This piece carries the whole of a small two-finger gripper and bolts to the robot arm. From the middle of its base (x along the opening, y through the thickness, z up), a flat bracket at x = −21.5 sends in four M2.5 screws at y = ±7, z = 6 and 49.5, and an M7 × 0.5 socket sits on that side at y = 0, z = 20. A cover closes the front at y = −9.5. Links 17.5 mm wide swing out sideways from pivots at x = ±30, z = 81 and x = ±40, z = 79, in 6 mm bushes loaded to 95 N each. The drive fills x = −12.3 to 18.2, y = −9.3 to 6.8, up to z = 49, with a 36 × 27 mm board behind it centred at z = 33.5; above, a 6 mm shoe slides from z = 56.8 to 90, reaching y = 10.8. The drive also has an 8 mm wide tongue, z = 15.3 to 19.5, that seats in the rear plate at y = 10.9. Two M2.5 screws at x = ±7.3, y = 0 hold the drive through the floor, and a plugged 4 mm hole between them lets a screwdriver reach the lead screw. Between drive and shoe, a guide from z = 49.5 to 54 keys into the plate as far as y = 10.8. Each finger's spring bears on a 3 mm post of the plate at x = ±24, z = 74.85. Build 800 a year with under €5,000 of tooling.

The tooling limit rules out a casting die, so the housing is milled from one block of 6061-T6 and anodised black. A 2.5 mm rear plate carries the pivot holes and the shoe's way, and cutting both in one setting keeps them in line.

The side walls are 3 mm thick and stop at z = 55.5, which leaves the shoulders open for the links. A 4 mm deep bracket thread doesn't fit in a 3 mm wall, so the corners are left as blocks 6.5 mm thick. They also take four of the cover's six threads. On the bracket side these pass the bracket threads at 3 mm between axes, leaving 0.5 mm of metal, which is the weak spot.

The deep pocket's corners have a radius of 2.7 mm, so a 5 mm cutter can sweep round them. The board lies on four rests that stand 1.5 mm off the plate. Behind the shoe, 1.1 mm of plate remains.

The part in build123d (millimetres):

```python
"""Housing."""

import math
from build123d import *

STEM_W, BODY_T, PLATE_T = 43, 24, 2.5
SHOULDER_W, CROWN_Z, CROWN_W = 90, 97, 20
BASE_R, LOBE_R, BLEND_R = 3, 8, 18
LOBE_Z = (78, 81)
EDGE = 0.4
WALL_T, WALL_TOP, WALL_TOP_R = 3, 55.5, 3.5
CROWN_BLOCK = (21, 6, 1.5)  # width, height, corner
COVER_SCREWS = [(side * x, z) for x, z in ((18, 3), (18, 52.5), (8, 94)) for side in (-1, 1)]
MOUNT_HOLES = [(y, z) for z in (6, 49.5) for y in (-7, 7)]
SOCKET_D, SOCKET_Z = 7, 20
BACK_Y, FACE_Y = BODY_T / 2 - PLATE_T, BODY_T / 2
ROOM_X = STEM_W / 2 - WALL_T
FLOOR_T, BOSS_X, POCKET_R = 2.5, 15, 2.7
LOW_BOSS_Z, HIGH_BOSS_Z = 9, (47.5, 49.5)  # left, right
REST_Y, REST_X, REST_H = 8, 13, 5  # four rests for the board
BASE_SCREW_X, BASE_HOLE_D, BASE_SINK_D, BASE_SINK = 7.3, 2.9, 5.2, 1.5
RELEASE_D, RELEASE_SINK_D, RELEASE_SINK = 4, 6.5, 0.8
COVER_DOWELS, COVER_DOWEL_L, COVER_DOWEL_RISE = [(0, 94), (18, 6.7)], 6, 1.5
WAY_DEPTH, WAY_Z, WAY_R, GUIDE_WAY_L = 1.4, (56, 90.7), 2.1, 26
PILOT_W, PILOT_Z = 8, (12, 23)  # the drive frame's tongue, and its pocket
PLATE_POCKET, PLATE_POCKET_R = 1.3, 3.5
REAR_POCKET = (24, 25, 47.5)  # width, from, to
PIVOT_A, PIVOT_B = (30, 81), (40, 79)
PIVOTS = [(side * x, z) for side in (1, -1) for x, z in (PIVOT_A, PIVOT_B)]
PIVOT_HOLE_D = 6
LINK_L = 42
PAD_T = 7.5
LEAN = 15.2  # of the links, outward from upright: the pads stand 67 apart
RUN = 0.04
SOFT_RUN = 0.1  # the clearance of milled acetal, which holds its size less well than metal and grows more when warm
LEAD_IN = 0.3  # the chamfer at a seat's mouth
LEVER_L = 18
LEVER_RISE = 6.5
COUPLER_L = 12
CROSS_X = 12
SHOE_W = 6
WIRE_D, COIL_R, COIL_PITCH, COIL_Y, SPRING_FREE = 0.7, 4.3, 0.75, 8.9, 60  # wound up so many degrees
SPRING_LEGS = (7.5, 11.5)
POST_D, POST_X, LEVER_POST_R = 3, 6, 12  # one leg bears on a post of the rear plate, the other on a post of the lever
POST_OFFSET = COIL_R + (WIRE_D + POST_D) / 2
SPRING_POSTS = [(side * (PIVOT_A[0] - POST_X), PIVOT_A[1] - POST_OFFSET) for side in (1, -1)]
COLLAR_L = 6
NUT_PIN_Z = 33
GUIDE_Z = 49.5
GUIDE_H = 4.5
MODULE = 0.3
MOTOR_PINION, IDLER_WHEEL, IDLER_PINION, SCREW_GEAR = (12, 0.3), (34, -0.3), (12, 0.3), (54, -0.3)
IDLER_PINION_Z = (9, 12.6)
DECK_Z = 15.3
DECK_TOP = 19.5
DOWEL_D = 2
MOTOR_AT = (11.7, -2.7)
BOARD_H = 27
BOARD_Z = 33.5
BOARD_HOLES = [(-15.5, 11), (15.5, -11)]
HEADERS = {"supply": (4, (-12.5, -4.5)), "cell": (5, (-12, 2.5)), "motor": (2, (-8, 9.5))}  # JST SH: poles, place
CORE = {1.6: 1.25, 2: 1.6, 2.5: 2.05}
COVER_THREAD, MOUNT_THREAD = (2.5, 5.5, 6.5), (2.5, 4, 5)
BOARD_THREAD = (1.6, 2.25, 2.8)
UP = (Align.CENTER, Align.CENTER, Align.MIN)


def polar(radius, angle, centre=(0, 0)):
    return centre[0] + radius * math.cos(math.radians(angle)), centre[1] + radius * math.sin(math.radians(angle))


def bearing_to(start, end):
    return math.degrees(math.atan2(end[1] - start[1], end[0] - start[0]))


def corner_angle(a, b, opposite):
    return math.degrees(math.acos((a * a + b * b - opposite * opposite) / (2 * a * b)))


def lever_end(lean):
    return polar(LEVER_L, 180 - LEVER_RISE - lean, PIVOT_A)


def crosshead_z(lean):
    x, z = lever_end(lean)
    return z - math.sqrt(COUPLER_L**2 - (x - CROSS_X) ** 2)


def coupler_tilt(lean):
    return math.degrees(math.asin((lever_end(lean)[0] - CROSS_X) / COUPLER_L))


def lean_at(z):
    """The links' lean when the crosshead's pins stand at z."""
    pin = (CROSS_X, z)
    return (corner_angle(LEVER_L, math.dist(PIVOT_A, pin), COUPLER_L) - bearing_to(PIVOT_A, pin)) % 360 - 180 - LEVER_RISE


FIRST_CENTRES = MODULE * (MOTOR_PINION[0] + IDLER_WHEEL[0]) / 2
SECOND_CENTRES = MODULE * (IDLER_PINION[0] + SCREW_GEAR[0]) / 2
IDLER_ANGLE = bearing_to((0, 0), MOTOR_AT) + corner_angle(SECOND_CENTRES, math.hypot(*MOTOR_AT), FIRST_CENTRES)
IDLER_AT = polar(SECOND_CENTRES, IDLER_ANGLE)
CROSS_Z = crosshead_z(LEAN)
NUT_Z = CROSS_Z - NUT_PIN_Z
SHUT_LEAN = -math.degrees(math.asin((PIVOT_A[0] - PAD_T) / LINK_L))
STROKE = (crosshead_z(SHUT_LEAN) - CROSS_Z, GUIDE_Z - COLLAR_L - NUT_Z)  # pads meet; collar meets the guide
OPEN_LEAN = lean_at(CROSS_Z + STROKE[1])
PIVOT_C, PIVOT_D = (polar(LINK_L, 90 - LEAN, pivot) for pivot in (PIVOT_A, PIVOT_B))
COIL_ANGLE = 4 * 360 + 270 - LEVER_RISE - LEAN - math.degrees(math.acos(POST_OFFSET / LEVER_POST_R))  # from leg to leg


def across(y):
    """The plane at y that faces the cover, with the product's x and z as its axes."""
    return Plane.XZ.offset(-y)


def rounded(*corners):
    """A polygon whose corners (x, y, radius) are rounded."""
    with BuildSketch() as shape:
        Polygon(*[corner[:2] for corner in corners], align=None)
        for x, y, *radius in corners:
            if radius:
                fillet(shape.vertices().sort_by_distance((x, y, 0))[0], radius[0])
    return shape.sketch


def seat(d, depth):
    """The sizes of a bore with a lead-in at its mouth."""
    return d / 2, d / 2 + LEAD_IN, depth, 90


def tapped(thread):
    """The room of a blind tapped hole that runs down from z = 0."""
    size, depth, drilled = thread
    core = CORE[size] / 2
    with BuildPart() as hole:
        with BuildSketch(Plane.XZ):
            Polygon((0, 0), (0, -drilled - core / math.tan(math.radians(59))), (core, -drilled), (core, -depth),
                    (size / 2, -depth), (size / 2, 0), align=None)
        revolve(axis=Axis.Z)
    return hole.part


def body_outline():
    """The Y of cover and rear plate."""
    stem, lobe_x = STEM_W / 2, SHOULDER_W / 2 - LOBE_R
    low, high, crown = (lobe_x, LOBE_Z[0]), (lobe_x, LOBE_Z[1]), (CROWN_W / 2, CROWN_Z)
    blend = (stem + BLEND_R, low[1] - math.sqrt((LOBE_R + BLEND_R) ** 2 - (stem + BLEND_R - lobe_x) ** 2))
    armpit = polar(LOBE_R, bearing_to(low, blend), low)
    shoulder = polar(LOBE_R, bearing_to(high, crown) - math.degrees(math.acos(LOBE_R / math.dist(high, crown))), high)
    with BuildSketch() as outline:
        with BuildLine():
            Line((0, 0), (stem - BASE_R, 0))
            RadiusArc((stem - BASE_R, 0), (stem, BASE_R), -BASE_R)
            Line((stem, BASE_R), (stem, blend[1]))
            RadiusArc((stem, blend[1]), armpit, BLEND_R)
            RadiusArc(armpit, (SHOULDER_W / 2, low[1]), -LOBE_R)
            Line((SHOULDER_W / 2, low[1]), (SHOULDER_W / 2, high[1]))
            RadiusArc((SHOULDER_W / 2, high[1]), shoulder, -LOBE_R)
            Polyline(shoulder, crown, (0, CROWN_Z))
            mirror(about=Plane.YZ)
        make_face()
        fillet(outline.vertices().group_by(Axis.Y)[-1].filter_by(lambda v: abs(v.X) > 1), LOBE_R)
    return outline.sketch


def stem_pocket(left, right):
    """The room between the walls; left and right are its corners above the lower bosses, going up."""
    def side(sign, upper):
        corners = [(BOSS_X, FLOOR_T, POCKET_R), (BOSS_X, LOW_BOSS_Z, 0.5), (ROOM_X, LOW_BOSS_Z, POCKET_R), *upper, (BOSS_X, WALL_TOP + 1)]
        return [(sign * x, *rest) for x, *rest in corners]
    return rounded(*side(1, right), *reversed(side(-1, left)))


def upright(width, start, end, radius):
    """A rounded rectangle on the centre line."""
    with BuildSketch() as shape:
        with Locations((0, (start + end) / 2)):
            RectangleRounded(width, end - start, radius)
    return shape.sketch


def ways():
    """In each plate: the way of the crosshead's shoe, and the groove that backs the guide."""
    with BuildSketch() as grooves:
        add(upright(SHOE_W + SOFT_RUN, *WAY_Z, WAY_R))
        with Locations((0, GUIDE_Z + GUIDE_H / 2)):
            SlotOverall(GUIDE_WAY_L, GUIDE_H + SOFT_RUN)
    return grooves.sketch


def spring_points():
    """The spring's tips, and between them the ends of its coil, which starts on +x and rises along z."""
    start, end = Vector(COIL_R, 0, 0), Vector(*polar(COIL_R, COIL_ANGLE), COIL_PITCH * COIL_ANGLE / 360)
    return start - Vector(0, SPRING_LEGS[0]), start, end, end + Vector(*polar(SPRING_LEGS[1], COIL_ANGLE + 90))


def names(piece, *numbers):
    return [f"{piece}-{n}" for n in numbers]


def put(copies, way, travel):
    return {"put": copies if isinstance(copies, list) else [copies], "from": way, "travel": travel}


def hinge(name, on, moves, at, sign, span):
    return {"name": name, "type": "hinge", "on": on, "moves": moves, "at": [sign * at[0], 0, at[1]], "axis": [0, sign, 0], "range": span}


SIDES = (("right", 1, 1), ("left", -1, 2))
SWING = [SHUT_LEAN - LEAN, OPEN_LEAN - LEAN]
COUPLER_SWING = [coupler_tilt(lean) - coupler_tilt(LEAN) for lean in (-LEVER_RISE, SHUT_LEAN)]  # lever level; pads shut
ABOVE, BELOW, FRONT, REAR = [0, 0, 1], [0, 0, -1], [0, -1, 0], [0, 1, 0]
SPRING_PLACES = [Pos(sign * PIVOT_A[0], COIL_Y, PIVOT_A[1]) * Rot(90, 0, 0) * Rot(0, 0, -90) for _, sign, _ in SIDES]
bodies = {
    "frame": ["Housing-1"],
    "rotor": ["Motor rotor-1", "Motor pinion-1"],
    "idler": ["Idler pinion-1", "Idler wheel-1"],
    "screw": ["Lead screw-1", "Screw gear-1", *names("Shaft washer", 1, 2)],
    "crosshead": ["Push nut-1", "Crosshead-1", "Cross pin-1", "Wiper carrier-1", "Wiper-1", *names("Shoe", 1, 2), *names("Coupler screw", 1, 2)],
}
joins = [
    ["Motor pinion-1", "Motor rotor-1", "glue"], ["Idler wheel-1", "Idler pinion-1", "press"],
    ["Idler bush-1", "Gear cap-1", "press"], ["Idler bush-2", "Drive frame-1", "press"],
    ["Screw bush-1", "Gear cap-1", "press"], ["Screw bush-2", "Drive frame-1", "press"],
    ["Wiper carrier-1", "Push nut-1", "glue"], ["Release plug-1", "Housing-1", "press"],
    ["Cross pin-1", "Crosshead-1", "press"], ["Cross pin-1", "Push nut-1", "press"],
    # The dowels are m6 in H7, a tap fit, and are trapped by the housing's floor or the cover
    *[[copy, "Drive frame-1", "press"] for copy in names("Dowel", 1, 2)],
    *[[copy, "Housing-1", "press"] for copy in names("Cover dowel", 1, 2)],
    *[["Cross pin-1", copy, "press"] for copy in names("Shoe", 1, 2)],
    *[[copy, "Housing-1", "press"] for copy in names("Base bush", 1, 2, 3, 4)],
    *[[copy, "Cover-1", "press"] for copy in names("Base bush", 5, 6, 7, 8)],
    ["Position sensor-1", "Board-1", "solder"],
    *[[f"{name.title()} header-1", "Board-1", "solder"] for name in HEADERS],
    # The plugs hold by their friction lock and pull out by hand
    *[[f"{name.title()} plug-1", f"{name.title()} header-1", "press"] for name in HEADERS],
]
joints = [
    {"name": "stroke", "type": "slide", "on": "frame", "moves": "crosshead", "at": [0, 0, GUIDE_Z], "axis": ABOVE, "range": list(STROKE)},
    {"name": "screw", "type": "hinge", "on": "frame", "moves": "screw", "at": [0, 0, DECK_Z], "axis": ABOVE},
    {"name": "idler", "type": "hinge", "on": "frame", "moves": "idler", "at": [*IDLER_AT, IDLER_PINION_Z[1]], "axis": ABOVE},
    {"name": "rotor", "type": "hinge", "on": "frame", "moves": "rotor", "at": [*MOTOR_AT, DECK_TOP], "axis": ABOVE},
]
loops, springs, finger_groups, link_steps, tip_steps = [], [], [], [], []
for side, sign, n in SIDES:
    inner, outer, tip, coupler = (f"{side} {part}" for part in ("inner link", "outer link", "fingertip", "coupler"))
    a, b, pin_side = 2 * n - 1, 2 * n, [0, -sign, 0]  # the left finger is the right one turned round
    bodies |= {
        inner: [f"Inner link-{n}", f"Base pin-{a}", f"Tip pin-{a}", f"Coupler pin-{n}"],
        outer: [f"Outer link-{n}", f"Base pin-{b}", f"Tip pin-{b}"],
        tip: [f"Fingertip-{n}", *names("Tip bush", a, b, a + 4, b + 4)],
        coupler: [f"Coupler-{n}"],
    }
    joins += [[copy, bodies[body][0], "press"] for body in (inner, outer, tip) for copy in bodies[body][1:]]
    joints += [
        hinge(f"{side} inner pivot", "frame", inner, PIVOT_A, sign, SWING),
        hinge(f"{side} outer pivot", "frame", outer, PIVOT_B, sign, SWING),
        hinge(f"{side} tip pivot", inner, tip, PIVOT_C, sign, [-SWING[1], -SWING[0]]),
        hinge(f"{side} coupler pivot", "crosshead", coupler, (CROSS_X, CROSS_Z), sign, COUPLER_SWING),
    ]
    loops += [{"between": [first, second], "at": [sign * x, 0, z], "axis": REAR}
              for first, second, (x, z) in ((coupler, inner, lever_end(LEAN)), (tip, outer, PIVOT_D))]
    spring = f"{side.title()} spring-1"
    foot, *_, arm = ((SPRING_PLACES[n - 1] * Pos(point.X, sign * point.Y, point.Z)).position for point in spring_points())
    springs += [{"copy": spring, "from": ["frame", list(foot)], "to": [inner, list(arm)]}]
    finger_groups += [
        {"group": inner, "steps": [{"put": [f"Inner link-{n}"]}, put(f"Base pin-{a}", pin_side, 25),
                                   put(f"Coupler-{n}", BELOW, 10), put(f"Coupler pin-{n}", pin_side, 15)]},
        {"group": outer, "steps": [{"put": [f"Outer link-{n}"]}, put(f"Base pin-{b}", pin_side, 25)]},
        {"group": tip, "steps": [{"put": [f"Fingertip-{n}"]}, put(names("Tip bush", a, b), REAR, 8), put(names("Tip bush", a + 4, b + 4), FRONT, 8)]},
    ]
    # The inner link goes into its bush leaning outward, where its spring is slack; swinging it in winds the spring and brings the coupler into its fork
    link_steps += [put(spring, FRONT, 25),
                   {**put(f"@{inner}", FRONT, 30), "turn": {"at": [sign * PIVOT_A[0], 0, PIVOT_A[1]], "axis": [0, sign, 0], "angle": SPRING_FREE}},
                   put(f"Coupler screw-{n}", FRONT, 20), put(f"@{outer}", FRONT, 30)]
    tip_steps += [put(f"@{tip}", ABOVE, 20), put(f"Tip pin-{a}", pin_side, 20), put(f"Tip pin-{b}", pin_side, 20)]

stem = STEM_W / 2
necks = [[(ROOM_X, z, POCKET_R), (BOSS_X, z, 0.5)] for z in HIGH_BOSS_Z]
low_rest, high_rest = BOARD_Z - BOARD_H / 2, BOARD_Z + BOARD_H / 2 - REST_H
rests = [(ROOM_X, low_rest, POCKET_R), (REST_X, low_rest, 2), (REST_X, low_rest + REST_H, 2), (ROOM_X, low_rest + REST_H, POCKET_R),
         (ROOM_X, high_rest, POCKET_R), (REST_X, high_rest, 2), (REST_X, high_rest + REST_H - 1, 2), (BOSS_X, GUIDE_Z - 1, POCKET_R)]
with BuildPart() as housing:
    extrude(across(FACE_Y) * body_outline(), PLATE_T, dir=(0, -1, 0))
    chamfer(housing.faces().sort_by(Axis.Y)[-1].edges(), EDGE)
    for recess, depth in ((ways(), WAY_DEPTH), (upright(PILOT_W + RUN, *PILOT_Z, WAY_R), WAY_DEPTH), (upright(*REAR_POCKET, PLATE_POCKET_R), PLATE_POCKET)):
        extrude(across(BACK_Y) * recess, depth, dir=(0, 1, 0), mode=Mode.SUBTRACT)
    with Locations(across(BACK_Y)), Locations(*SPRING_POSTS):
        Cylinder(POST_D / 2, BACK_Y - REST_Y, align=UP)
    walls = rounded((-stem, 0, BASE_R), (stem, 0, BASE_R), (stem, WALL_TOP, WALL_TOP_R), (-stem, WALL_TOP, WALL_TOP_R))
    extrude(across(BACK_Y) * walls, 2 * BACK_Y, dir=(0, -1, 0))
    with BuildSketch(across(BACK_Y)):
        with Locations((0, CROWN_Z - CROWN_BLOCK[1] / 2)):
            RectangleRounded(*CROWN_BLOCK)
    extrude(amount=2 * BACK_Y)
    for floor, room in ((BACK_Y, stem_pocket(rests, rests)), (REST_Y, stem_pocket(*necks))):
        extrude(across(floor) * room, BODY_T, dir=(0, -1, 0), mode=Mode.SUBTRACT)
    with Locations(across(BACK_Y)), Locations(*PIVOTS):
        CounterSinkHole(*seat(PIVOT_HOLE_D, PLATE_T))
    with Locations(across(-BACK_Y)):
        with Locations(*COVER_SCREWS):
            add(tapped(COVER_THREAD), mode=Mode.SUBTRACT)
        with Locations(*COVER_DOWELS):
            CounterSinkHole(*seat(DOWEL_D, COVER_DOWEL_L - COVER_DOWEL_RISE + 0.6))
    with Locations(across(REST_Y)), Locations(*[(x, BOARD_Z + z) for x, z in BOARD_HOLES]):
        add(tapped(BOARD_THREAD), mode=Mode.SUBTRACT)
    with Locations(*[Plane((-stem, y, z), z_dir=(-1, 0, 0)) for y, z in MOUNT_HOLES]):
        add(tapped(MOUNT_THREAD), mode=Mode.SUBTRACT)
    with Locations(Plane((-stem, 0, SOCKET_Z), z_dir=(-1, 0, 0))):
        Hole(SOCKET_D / 2, WALL_T)
    # Screws of the drive, and the plugged way to the lead screw's slot
    with Locations(Plane.XY.reverse()):
        CounterBoreHole(RELEASE_D / 2, RELEASE_SINK_D / 2, RELEASE_SINK, FLOOR_T)
        with GridLocations(2 * BASE_SCREW_X, 0, 2, 1):
            CounterBoreHole(BASE_HOLE_D / 2, BASE_SINK_D / 2, BASE_SINK, FLOOR_T)

result = housing.part
```
